A thin tube brings a robot joint's output angle back through the hollow drive. Its rear end needs a part that carries an encoder ring and runs in a small bearing. Heights are from the brake's rear face, towards the circuit board.

- Tube: steel, 12.7 mm outside, 11.3 mm bore, ending at 12. Wires are threaded through it from the board's side, with plugs up to 11 mm across, and must meet no edge.
- Bearing: 15 mm bore, from 5 to 9. Its outer ring spins with the motor, and so does a hub that ends at 9.
- Encoder ring: 24 mm bore, 2.5 mm wide, from 9.5 to 12. It must run true to the bearing.
- Sensors stand 14.9 mm from the axis. The board begins at 14. A rubber clamp, snapped into the board once the wires are through, begins at 13.5. Its nose, at most 10.1 mm across, surrounds the wires and reaches into the tube to 10.
- Tube, bearing and ring come out together for repair and need not be parted.
- 1,400 a year, seven to each arm.

Since the parts never need to separate, plain seats and adhesive do without screws, for which there is hardly any room. The hub is turned from 7075-T6 bar. Journal and ring seat are cut in one chucking, so they share an axis.

From the brake's end, a 14.96 mm nose takes the bearing. Its wall over the tube is 1.1 mm. A step to 16.6 mm, only 0.5 mm long, stops the bearing's inner ring and keeps the encoder ring off the spinning hub. Next comes the 23.96 mm ring seat. The ring slides on over the nose and stops against a 26 mm shoulder, 0.8 mm thick.

Inside, the 12.76 mm bore leaves 0.03 mm all round for adhesive. It ends in a step that stops the tube. The hole through that step is 11.3 mm, level with the tube's bore, so the wires meet no edge there. The hole's mouth, at 12.8 mm, is rounded to a 0.3 mm radius. The clamp's nose keeps the wires off it in use, but the clamp goes in only once they are through, and they would scrape over a sharp corner while they are threaded in. 0.5 mm of the step's hole stays straight. The hub ends at 12.8 mm, 1.2 mm short of the board and 0.7 mm short of its clamp.

The model, in FreeCAD:

```python
"""Output hub."""

import FreeCAD as App
import Part
from FreeCAD import Vector

PLAY = 0.04
BOND = 0.06
RING_BORE = 24
RING_H = 2.5
RING_STOP = 26
THIN_BORE = 15
THIN_W = 4
THIN_SHOULDER = 0.8
MOTOR_RING_Z = 5
OUTPUT_RING_Z = 9.5
OUTPUT_HUB_END = 12.8
MOUTH_R = 0.3  # rounds the hole's mouth, which the wires are threaded past
TUBE_D, TUBE_WALL = 12.7, 0.7  # the wires' plugs pass the tube one by one; the largest is 11 over its corners


def turned(profile):
    """A closed profile of (radius, z), revolved about z."""
    points = [Vector(r, 0, z) for r, z in profile]
    face = Part.Face(Part.makePolygon(points + points[:1]))
    return face.revolve(Vector(0, 0, 0), Vector(0, 0, 1), 360)


def output_hub_profile():
    """Outside and inside of the hub on the cable tube's end, each from the brake's end. Its journal and its ring's seat are turned together."""
    nose, shoulder, seat, bore, stop, c = (THIN_BORE - PLAY) / 2, THIN_BORE / 2 + THIN_SHOULDER, (RING_BORE - PLAY) / 2, (TUBE_D + BOND) / 2, OUTPUT_RING_Z + RING_H, 0.3
    outside = [(nose - c, MOTOR_RING_Z), (nose, MOTOR_RING_Z + c), (nose, MOTOR_RING_Z + THIN_W), (shoulder, MOTOR_RING_Z + THIN_W), (shoulder, OUTPUT_RING_Z),
               (seat - c, OUTPUT_RING_Z), (seat, OUTPUT_RING_Z + c), (seat, stop), (RING_STOP / 2, stop), (RING_STOP / 2, OUTPUT_HUB_END)]
    return outside, [(bore + c, MOTOR_RING_Z), (bore, MOTOR_RING_Z + c), (bore, stop), (TUBE_D / 2 - TUBE_WALL, stop), (TUBE_D / 2 - TUBE_WALL, OUTPUT_HUB_END)]


outside, inside = output_hub_profile()

hub = turned(outside + inside[::-1])
end_circles = [e for e in hub.Edges if isinstance(e.Curve, Part.Circle) and abs(e.Curve.Center.z - OUTPUT_HUB_END) < 1e-6]
mouth = min(end_circles, key=lambda e: e.Curve.Radius)
hub = hub.makeFillet(MOUTH_R, [mouth])

result = hub
Part.show(result)
```
